Our crawler's arm needs a footplate on the deck, two a year. The origin is the arm's vertical axis.

Below: two steel rails run across, one centred 135 mm in front and 20 wide, one 133 behind and 16 wide. Both have M8 threads at ±60 and ±185. Above: two upright brackets, 20 thick, stand at ±150, from 123 in front to 113 behind. Their undersides have M8 threads at 105 and 10 in front and 90 behind.

The deck's front edge is 145 in front. A removable deck cover starts 253 behind; the plate should close the opening up to it. On the left two 18 mm hoses drop through the deck at 215 and 235 from the centreline and must stay free.

The arm weighs about 80 kg with its load and can jerk the brackets with 647 N m, fore and aft. Sea water.

A flat plate is enough here because the brackets do the spanning: they stand almost from rail to rail. The plate bends only between each rail's screws and the nearest bracket screws, 30 mm in front and 43 mm behind.

The jerk pulls on bracket screws 195 mm apart, on two sides: 647 / 0.195 / 2 = 1.66 kN each. Over 43 mm, with 100 mm of width helping, 10 mm of thickness sees 1,660 × 43 / 1,667 = 43 MPa. So 10 mm 6061-T6 does, laser-cut and painted.

The plate runs from the deck's front edge to 250 behind, 3 mm short of the cover. Its half width of 200 takes the rail screws at 185 and leaves 6 mm to the nearer hose.

All fourteen holes are 9 mm. The bracket screws come from below, so brackets and plate are joined on the bench; the rail screws then go in from above.

The part in FreeCAD (millimetres):

```python
"""Arm base."""

import FreeCAD as App
import Part
from FreeCAD import Vector

CLEAR = {3: 3.4, 4: 4.5, 5: 5.5, 6: 6.6, 8: 9, 10: 11, 12: 13.5}
PLATE = 12
ARM_BASE, ARM_BASE_T = (-145, 250, 200), 10
ARM_BASE_SCREWS = [(x, s * y) for x, y in ((-135, 185), (-135, 60), (133, 185), (133, 60)) for s in (-1, 1)]
PEDESTAL_IN = 128
TILT_T = 20
TILT_SCREWS = (-105, -10, 90)
UP = Vector(0, 0, 1)
SIDES = (-1, 1)


def level(points, z):
    return [Vector(p[0], p[1], z) for p in points]


def bore(shape, points, d, depth, way=UP):
    """Plain holes that enter at the points, from the side that way points to."""
    return shape.cut([Part.makeCylinder(d / 2, depth, p, -way) for p in points])


TILT_Y = PEDESTAL_IN + PLATE + TILT_T / 2

x0, x1, half = ARM_BASE
base = Part.makeBox(x1 - x0, 2 * half, ARM_BASE_T, Vector(x0, -half, 0))
corners = [e for e in base.Edges if e.BoundBox.ZLength > ARM_BASE_T / 2]
base = base.makeFillet(8, corners)
screws = ARM_BASE_SCREWS + [(x, s * TILT_Y) for x in TILT_SCREWS for s in SIDES]
base = bore(base, level(screws, ARM_BASE_T), CLEAR[8], ARM_BASE_T)

result = base
Part.show(result)
```
